- The longer of two crossed beams under a camera dolly's gimbal. It carries the frame from its two ends.
- Datum: the crossing, with x along the beam and heights below the gimbal axis.
- Bearing posts at x = -221 and 221, encoder post at 153: feet 24 x 12 mm, 45 mm down, two M5 threads 14 mm apart across the beam, a 4 mm dowel hole between.
- Actuator bracket: foot 30 x 36 mm centred at -167, 45 mm down; four M6 threads on 14 x 16 mm round a 4 mm dowel hole at -172.
- Cross beam: 30 mm wide, its bearing face 60 mm down between shoulders 30.1 mm apart, which take this beam's width; four M6 threads on 18 x 18 mm.
- Rubber stops: 25 mm across, M6 studs 10 mm long at x = -28 and 28, 45 mm down.
- Clamps close the space at x = -232 and 232.
- Loads: up to 290 N down at an end; 80 N m of twist from the actuator to the crossing; 40 N m from the other end when the frame meets its end stops.
- Outdoors. Ten a year.

Twist matters most on one side. From the actuator to the crossing the beam stays solid, 30 x 28 mm, and 80 N m gives about 16 MPa. The other half carries at most half that twist, and only against the end stops, so three slots 20 mm wide lighten it and leave 5 mm walls.

At the crossing the underside is notched 12 mm and rests on the other beam, so the weight is carried by contact; the four screws hold the beam down against the actuator's twist. This is the weakest section: 16 mm high, with two 6.6 mm holes across it. There, 290 N x 212 mm = 61 N m gives about 85 MPa. The actuator's 80 N m passes through the notched 30 x 16 mm too, and adds about 43 MPa of shear. Together they come to about 113 MPa, well within 6061-T6, which yields at about 240 MPa.

Each foot sits in a pocket 1 mm deep, with a pressed dowel. Screw heads are sunk 6.5 mm into the underside. All seats and dowel holes are milled in one set-up, because they line up the two bearings, the actuator and the encoder.

The part in build123d (millimetres):

```python
"""Long beam; z = 0 is its underside, 72 mm below the gimbal axis."""

from build123d import *

PITCH = {3: 0.5, 4: 0.7, 5: 0.8, 6: 1, 10: 1.5}
CLEAR = {3: 3.4, 4: 4.5, 5: 5.5, 6: 6.6}
CAP_HEAD = {3: 5.5, 4: 7, 5: 8.5, 6: 10}
TIGHT = 0.02
DOWEL_D, DOWEL_L = 4, 12
TUBE = 40
HALF = TUBE / 2
FRAME_W = 520
CLAMP_T = 8
B_FACE = FRAME_W / 2 - HALF - CLAMP_T
BEAM_W = 30
BEAM_H = 28
BEAM_B = 454
BEAM_LAP = 12
LAP_SCREWS = (18, 18)
POST_T = 12
POST_SEAT = 1
POST_SCREWS = 14
POST_BORE_DEPTH = 6.5
POST_DOWEL = 5
BRACKET_FACE_T, BRACKET_SOLE, SOLE_SCREWS, SOLE_AT = 10, (36, 15), (16, 14), -13  # the actuator bracket's foot reaches from its plate toward the clamp
POST_AT = 5
BRACKET_AT = 73
BUFFER_D = 25
BUFFER_X = 28
Z = Vector(0, 0, 1)
ON = (Align.CENTER, Align.CENTER, Align.MIN)
UNDER = (Align.CENTER, Align.CENTER, Align.MAX)
SIDES = (-1, 1)


def grid(wide, high, z=0, centre=(0, 0)):
    return [(centre[0] + i * wide / 2, centre[1] + j * high / 2, z) for i in SIDES for j in SIDES]


def facing(point, way):
    return Plane(origin=point, z_dir=way).location


def pegs(points, d, length, way=Z, mode=Mode.ADD):
    with Locations(*[facing(p, way) for p in points]):
        Cylinder(d / 2, length, align=ON, mode=mode)


def holes(points, d, depth, way=-Z):
    pegs(points, d, depth, way, Mode.SUBTRACT)


def tapped(points, size, depth, way=-Z):
    """Blind threads, drilled three pitches deeper."""
    holes(points, size, depth, way)
    holes(points, size - PITCH[size], depth + 3 * PITCH[size], way)


def stations(face, way):
    """Along a beam: the dowels of its three posts, then the dowel and the middle of the drive bracket's sole."""
    bearing, encoder, sole, middle = (face + way * along for along in (POST_AT + POST_T / 2, BRACKET_AT + POST_T / 2, BRACKET_AT + SOLE_AT, BRACKET_AT + BRACKET_FACE_T - BRACKET_SOLE[0] / 2))
    return [-bearing, bearing, encoder], -sole, -middle


B_STATIONS = stations(B_FACE, -1)


def beam_screws(posts, sole, z=0):
    return {5: [(x, side * POST_SCREWS / 2, z) for x in posts for side in SIDES], 6: grid(*SOLE_SCREWS[::-1], z, (sole, 0))}


def beam(length, posts, sole, middle, windows):
    """Along X, standing on z = 0; the half toward -X is solid, since the actuator's torque twists it."""
    dowels, deep = [(x, 0, BEAM_H - POST_SEAT) for x in (*posts, sole)], DOWEL_L - POST_DOWEL + 0.5
    with BuildPart() as bar:
        with BuildSketch():
            Rectangle(length, BEAM_W)
            for start, end in windows:  # lightening
                with Locations(((start + end) / 2, 0)):
                    SlotOverall(end - start, BEAM_W - 10, mode=Mode.SUBTRACT)
        extrude(amount=BEAM_H)
        for places, long in ((posts, POST_T), ([middle], BRACKET_SOLE[0])):
            with Locations(*[(x, 0, BEAM_H) for x in places]):
                Box(long + 0.4, BEAM_W, POST_SEAT, align=UNDER, mode=Mode.SUBTRACT)
        holes(dowels, DOWEL_D - TIGHT, deep)
        holes(dowels, DOWEL_D - 0.2, deep + 1.5)
        for size, screws in beam_screws(posts, sole).items():
            holes(screws, CLEAR[size], BEAM_H, Z)
            holes(screws, CAP_HEAD[size] + 0.5, POST_BORE_DEPTH, Z)
    return bar.part


with BuildPart() as bar:
    add(beam(BEAM_B, *B_STATIONS, [(46, 91), (97, 142), (165, 209)]))
    Box(BEAM_W + 0.1, BEAM_W, BEAM_LAP, align=ON, mode=Mode.SUBTRACT)  # lies on the short beam, so no screw carries the dolly here
    holes(grid(*LAP_SCREWS, BEAM_H), CLEAR[6], BEAM_H)
    with Locations(*[(side * BUFFER_X, 0, BEAM_H) for side in SIDES]):
        Box(BUFFER_D + 0.4, BEAM_W, POST_SEAT, align=UNDER, mode=Mode.SUBTRACT)
    tapped([(side * BUFFER_X, 0, BEAM_H - POST_SEAT) for side in SIDES], 6, 12)

result = bar.part
```
